- In a prosthetic foot, a steel leaf spring bends freely under light steps, then must land on this pad, quietly and without wear.
- Datum: middle of the pad's level seat, heights downward.
- Seat: a pocket in an aluminium keel, 8 mm along the foot and 22 mm across, with 2 mm corners. It is 2.8 mm deep at the toe end and 0.9 mm at the heel end.
- Spring below: flat and 36 mm wide, 6.0 mm under the seat at the middle, sloping 19 degrees down toward the toe. Under load its toe end rises and the slope lessens.
- Free travel at the middle: 1.2 mm, within 0.1.
- Load: 2,300 N for two million cycles, 4,200 N once.
- It must stay in place without glue, and can't be reached once the foot is built.
- Yearly need: 2,000.

Acetal slides on steel without lubricant and takes the pressure: 2,300 N over 8 × 22 mm is 13 MPa on the seat. A flat face would meet the turning spring on an edge, so the underside is a crown of 70 mm radius. Line contact there gives about 39 MPa, and 53 MPa at the overload.

The crown slopes 15 degrees at its middle, 4 less than the resting spring. The spring turns up by about 3 degrees before it lands, so contact starts just behind the middle and rolls forward as the spring flattens. The pad is 4.8 mm high at the middle, 5.7 at the toe end and 3.6 at the heel end.

It is 0.08 mm larger than its pocket each way, a press fit, with a 0.3 mm chamfer to start it. Should it loosen, the spring stops it after 1.6 mm at the toe end, where the pocket is 2.8 mm deep.

It is milled from bar, since so thick a moulding tends to voids and the crown sets the free travel.

The part in CadQuery (millimetres):

```python
"""Stop pad, drawn where it lies in the foot: the middle of its seat is at x = -38.5, y = 0, z = 31, the toe is toward -x and the spring lies below."""

import math
import cadquery as cq

HEEL_HEIGHT = 6
BUILD_HEIGHT = 40
BOSS_TOP = HEEL_HEIGHT + BUILD_HEIGHT
BOSS_T = 3.5
KEEL_T = 11
KEEL_TOP = BOSS_TOP - BOSS_T
SPRING_TOP = KEEL_TOP - KEEL_T
EDGE_BREAK = 0.3
CORNER_R = 2  # in the keel's pocket, for the cutter
STOP_X, STOP_L, STOP_W = -38.5, 8, 22
STOP_SEAT, STOP_GRIP = 31, 0.08  # it is pressed into a pocket in the keel, up to this height
STOP_GAP, STOP_SLOPE, STOP_R = 1.2, 15, 70  # the crown: its height over the spring and its slope, both at its middle, and its radius
SPRING_BEND = -8
SPRING_R, SPRING_SLOPE = 70, 19  # the spring's upper face: an arc down from the clamped flat, then a straight


def height_of_spring(x):
    """The height of the spring's upper face at x, on its straight."""
    slope = math.radians(SPRING_SLOPE)
    root_x = SPRING_BEND - SPRING_R * math.sin(slope)
    root_z = SPRING_TOP - SPRING_R * (1 - math.cos(slope))
    return root_z - (root_x - x) * math.tan(slope)


# the crown: the arc that the spring rolls on
slope = math.radians(STOP_SLOPE)
crown_x = STOP_X - STOP_R * math.sin(slope)
crown_z = height_of_spring(STOP_X) + STOP_GAP + STOP_R * math.cos(slope)
crown = cq.Workplane("XZ").center(crown_x, crown_z).circle(STOP_R).extrude(STOP_W, both=True)

pad = (
    cq.Workplane("XY", origin=(STOP_X, 0, STOP_SEAT))
    .rect(STOP_L + STOP_GRIP, STOP_W + STOP_GRIP)
    .extrude(-KEEL_T)
    .edges("|Z")
    .fillet(CORNER_R + STOP_GRIP / 2)
    .intersect(crown)
    .faces(">Z")
    .edges()
    .chamfer(EDGE_BREAK)
)

result = pad
```
